Heights here count from the floor of a small servo's gear room, and 50,000 wheels a year are needed. The wheel is driven at 8.8 mm centres by a hardened pinion of 13 teeth, module 0.3, shift +0.25, whose teeth are free from 1.35 to 3.55 mm; it turns 46/13 times slower, at about 710 rpm in grease, and passes 0.19 N·m at stall to a steel pinion with a 5.03×1.8 mm spigot, whose shoulder rests on it at 6.9 mm. Its axis stands over a fixed post, 6.8 mm wide and 5.05 mm high, which it must turn round without touching, and from 3.6 mm upward a 7.3 mm pinion turns on the driving pinion's axis.

The post fills the space where a hub would normally sit, so the wheel becomes a cup: a toothed rim low down, and a hollow hub that carries the drive over the post to the spigot.

The 46 teeth make a rim of 14.15 mm. It is 1.7 mm thick and ends 0.3 mm below the neighbouring pinion. Above it the hub may reach 8.8 − 3.65 = 5.15 mm from the axis; at 9.5 mm diameter it keeps 0.4 mm clear. The 7.4 mm cavity is 3.65 mm deep, clears the post by 0.3 mm at the sides and 0.2 mm above, and leaves a hub wall of 1.05 mm.

A web of 1.65 mm closes the top. Its 5.0 mm bore grips the spigot with 0.03 mm of press.

Free-cutting brass suits this much turning from both sides, and runs well against hardened steel in grease. At stall the tooth force is 0.19 / 0.0069 = 28 N, about 180 MPa at the roots with a form factor of 0.3. That is acceptable only as a brief peak.

CAD program (build123d, mm):

```python
"""Second wheel. A cup: its hollow hub stands over the fixed post.

The wheel's underside is z = 0, 1.6 above the gear room's floor. The z in each Gear counts from the underside of the case, 26.9 below that floor.
"""

import math
from collections import namedtuple
from build123d import *

LEAD_IN, EDGE_BREAK = 0.3, 0.15  # the chamfer that guides a fit together, and the one on its mate
Gear = namedtuple("Gear", "teeth module shift thinning face z")
PRESSURE_ANGLE = 20
SECOND_WHEEL = Gear(46, 0.3, -0.41, 0.01, 1.7, 28.5)
SECOND_PINION = Gear(16, 0.4, 0.1, 0.02, 2.5, 33.8)
SECOND_BORE = 5.0
SECOND_HUB_D, SECOND_HUB_CHAMFER = 9.5, 0.3
SECOND_CUP_D, SECOND_CUP_DEPTH = 7.4, 3.65
SECOND_WHEEL_H = SECOND_PINION.z - SECOND_WHEEL.z  # with its hub
ON_BASE = (Align.CENTER, Align.CENTER, Align.MIN)


def tip_d(gear):
    return gear.module * (gear.teeth + 2 + 2 * gear.shift)


def root_d(gear):
    return gear.module * (gear.teeth - 2.5 + 2 * gear.shift)


def polar(r, angle):
    return r * math.cos(angle), r * math.sin(angle)


def teeth(gear):
    """The outline of a spur gear, with one tooth on +x."""
    angle = math.radians(PRESSURE_ANGLE)
    tip, root, base = tip_d(gear) / 2, root_d(gear) / 2, gear.module * gear.teeth / 2 * math.cos(angle)
    thick = gear.module * (math.pi / 2 + 2 * gear.shift * math.tan(angle)) - gear.thinning
    involute = lambda a: math.tan(a) - a
    half = lambda r: thick / (gear.module * gear.teeth) + involute(angle) - involute(math.acos(min(base / r, 1)))
    foot = root + 0.25 * gear.module  # the root is rounded below this
    radii = [foot + (tip - foot) * k / 4 for k in range(5)]
    pitch = 2 * math.pi / gear.teeth
    with BuildSketch() as sketch:
        with BuildLine():
            for k in range(gear.teeth):
                mid = k * pitch
                Spline([polar(r, mid - half(r)) for r in radii])
                ThreePointArc([polar(tip, mid + a) for a in (-half(tip), 0, half(tip))])
                Spline([polar(r, mid + half(r)) for r in reversed(radii)])
                ThreePointArc(polar(foot, mid + half(foot)), polar(root, mid + pitch / 2), polar(foot, mid + pitch - half(foot)))
        make_face()
    return sketch.sketch


def turned(*points):
    """The half section of a turned shape, from (diameter, z) points."""
    with BuildSketch(Plane.XZ) as sketch:
        with BuildLine():
            Polyline([(d / 2, z) for d, z in points], close=True)
        make_face()
    return sketch.sketch


def bore(d, mouth, end, lead=LEAD_IN):
    """The half section of a bore with a lead-in at its mouth."""
    return turned((0, mouth), (d + 2 * lead, mouth), (d, mouth + math.copysign(lead, end - mouth)), (d, end), (0, end))


def sink(section, x=0, y=0):
    """Cuts a round hole of that half section about an upright axis."""
    return revolve(Pos(x, y) * section, Axis((x, y, 0), (0, 0, 1)), mode=Mode.SUBTRACT)


with BuildPart() as wheel:
    extrude(teeth(SECOND_WHEEL), SECOND_WHEEL.face)
    Cylinder(SECOND_HUB_D / 2, SECOND_WHEEL_H, align=ON_BASE)
    chamfer(wheel.edges().group_by(Axis.Z)[-1], SECOND_HUB_CHAMFER)
    Cylinder(SECOND_CUP_D / 2, SECOND_CUP_DEPTH, align=ON_BASE, mode=Mode.SUBTRACT)
    sink(bore(SECOND_BORE, SECOND_WHEEL_H, 0, EDGE_BREAK))

result = wheel.part
```
